The backbone of a four-wheel camera dolly joins two axle beams and carries everything above them. Positions are measured from its middle, + to the rear.

- Axle mounts at ±171.45 mm: blocks 33.3 mm wide, entering from below, each held by two 6-32 screws a side, 13.47 mm before and behind its centre. The screws lie 32.5 mm below the spine's top face.
- On top at +171.45: a motor on four 6-32 screws on a 38.1 mm circle, with an 8 mm shaft passing down.
- On top at +76.2: a camera head's clamp, four 6-32 screws on a 19.56 mm circle.
- At −171.45: a vertical 6.35 mm steering bolt.
- Hirers add accessories on a 19.05 mm grid, using 12.7 mm bores and both screw circles, on the top and sides.
- Load: 53 N at +79, with up to 2.7 N·m sideways.
- Dry indoor use; 200 a year.

Everything mounts from above, from the sides or through the open bottom, so a channel with its open side down suits better than a closed tube. I extrude it in 6061-T6 and drill it. It is 38.1 mm square with 2.3 mm walls, which leaves 33.5 mm inside for the 33.3 mm blocks. Folding sheet fails here: the outer holes end 1.5 mm from the inner face of the side wall, too near a bend.

Nineteen bores at 19.05 mm put the first and last exactly on the axles. One more pitch beyond each makes 381 mm. The same pattern runs along the top and both sides.

Bending is slight: 53 × 92 × 250/343 = 3.6 N·m, about 3 MPa at a bore. Twist is the weak direction of an open section. With GJ from the bare walls, 2.7 N·m could lean the head by about a degree, so that needs measuring.

CAD program (build123d, mm):

```python
"""Spine."""

from functools import cache
from math import cos, pi
from build123d import *

UNC6_CLEAR = 3.6
CHANNEL, WALL, PITCH, BORE = 38.1, 2.3, 19.05, 12.7
CHANNEL_R, CHANNEL_FILLET = 2, 0.5
INSIDE = CHANNEL - 2 * WALL
HUB_R = 19.56 / 2  # the 0.770 inch hub circle
HUB = HUB_R * cos(pi / 4)
QUAD = PITCH * cos(pi / 4)  # the 1.5 inch circle
SPINE_HOLES = 19
CUT = Mode.SUBTRACT
SIDES = (-1, 1)


def square(half):
    return [(i * half, j * half) for i in SIDES for j in SIDES]


def channel_section():
    """Open side down. Extruded and drilled instead of punched and bent, as the holes lie too near the bends"""
    with BuildSketch(Plane.YZ) as section:
        Rectangle(CHANNEL, CHANNEL)
        fillet(section.vertices().group_by(Axis.Y)[-1], CHANNEL_R)
        with Locations((0, -WALL)):
            RectangleRounded(INSIDE, CHANNEL, CHANNEL_FILLET, mode=CUT)
    return section.sketch


def channel_length(count):
    return PITCH * (count + 1)


def channel_bores(count):
    return [(PITCH * (k - (count - 1) / 2), 0) for k in range(count)]


def channel_holes(count):
    around = square(HUB) + square(QUAD) + [(0, HUB_R), (0, -HUB_R)]
    return [(x + u, v) for x, _ in channel_bores(count) for u, v in around] + channel_bores(count + 1)


def channel(count):
    length, half = channel_length(count), INSIDE / 2 - CHANNEL_FILLET
    holes = [Wire.make_circle(d / 2, Plane(origin=(x, y, 0))) for d, places in ((BORE, channel_bores(count)), (UNC6_CLEAR, channel_holes(count))) for x, y in places]
    pattern = Face(Face.make_rect(length, 2 * half).outer_wire(), holes)
    with BuildPart() as part:
        extrude(channel_section(), amount=length / 2, both=True)
        Box(length, 2 * half, CHANNEL, mode=CUT)
        Box(length, CHANNEL, 2 * half, mode=CUT)
        wall = extrude(pattern, amount=WALL, dir=(0, 0, 1), mode=Mode.PRIVATE).solid()
        add([wall.moved(Rot(angle, 0, 0) * Pos(0, 0, INSIDE / 2)) for angle in (-90, 0, 90)], clean=False)
    return part.part


@cache
def make_spine():
    return channel(SPINE_HOLES)


result = make_spine()
```
